Inside an instrument's rear case, water fittings at the right-hand end must be kept apart from mains parts beside them, and this part is the barrier; it carries no load. With y from the inner face of the case front and z from the base, the space is 177 mm deep to the rear panel and 209 mm high under the top. A 1 mm lip, bent down 15 mm from the case top, lies against the inside of the rear panel. A 17 mm hose crosses at y 149 while bending upward, and fills z 30 to 54; a 3 mm probe lead crosses at y 67, z 130, in a grommet for a 16 mm hole. The hose is threaded in once the case stands on its base, and 200 are built a year.

A barrier without load can be a flat sheet: 1 mm DC01 steel, laser cut, welded inside the case and powder coated with it. It needs no fold or screws.

It measures 175 × 209 mm, so it reaches from the case top to the base and ends 2 mm short of the rear panel, where the inside bend of the lip begins. The two front corners are rounded 1.5 mm; the upper one clears the case's inside bend.

The hose decides the main cut-out. The hose passes in one piece, so no joint that could leak is needed at the wall. Since it is threaded in only after the case stands on its base, I use a closed slot with round ends. It is 22 mm wide, which leaves 2.5 mm on each side, and runs from z 26 to 58 because the hose is already climbing where it crosses; this leaves 4 mm under and over it. A notch open down to the base would leave a gap 22 mm wide and 30 mm high under the hose, through which leaked water can run or splash to the mains side; the slot keeps a 26 mm sill there. The probe lead gets its 16 mm grommet hole well above the slot.

The part in build123d (millimetres):

```python
"""Splash wall. Drawn with x toward the rear and y up from the bench: the inner face of the case front is x = 113, and the base is y = 70. The return hose passes its slot unbroken."""

from build123d import *

SKIN_T = 1
BASE_H = 30
BASE_Z = 40
REAR = 290
BASE_TOP = BASE_Z + BASE_H
DECK_TOP = 280
PORT_X = 430
PROBE = (PORT_X, 200)
CASE_FRONT = 112
CASE_H = DECK_TOP - BASE_TOP
END_H = CASE_H - SKIN_T
END_Z = BASE_TOP + END_H / 2
SPLASH_SLOT = (22, 26, 58)  # width, and both ends above the base; the sill under it holds leaked water back
SPLASH_WAY = (180, PROBE[1])
LEAD_HOLE = 16
HEATER = (-218, 262)
UP = (0, 0, 1)
RIGHT = (1, 0, 0)
AFT = (0, 1, 0)
HIGH = (Align.CENTER, Align.CENTER, Align.MAX)


def at(x, y, z, axis=UP, turn=0):
    """A place whose z points along axis, turned about it."""
    return Plane((x, y, z), AFT if abs(axis[0]) > 0.5 else RIGHT, axis).location * Rot(0, 0, turn)


def drill(places, d, depth):
    """Holes that run from each place along its -z."""
    with Locations(*places):
        Cylinder(d / 2, depth, align=HIGH, mode=Mode.SUBTRACT)


t, (width, low, high) = SKIN_T, SPLASH_SLOT
y0, y1 = CASE_FRONT + t, REAR - 2 * t
with BuildPart() as wall:
    with BuildSketch() as outline:
        with Locations(((y0 + y1) / 2, END_Z)):
            Rectangle(y1 - y0, END_H)
        fillet(outline.vertices().group_by(Axis.X)[0], 1.5 * t)
        with Locations((HEATER[1], BASE_TOP + (low + high) / 2)):
            SlotOverall(high - low, width, rotation=90, mode=Mode.SUBTRACT)
    extrude(amount=t)
    drill([at(*SPLASH_WAY, t)], LEAD_HOLE, t)

result = wall.part
```
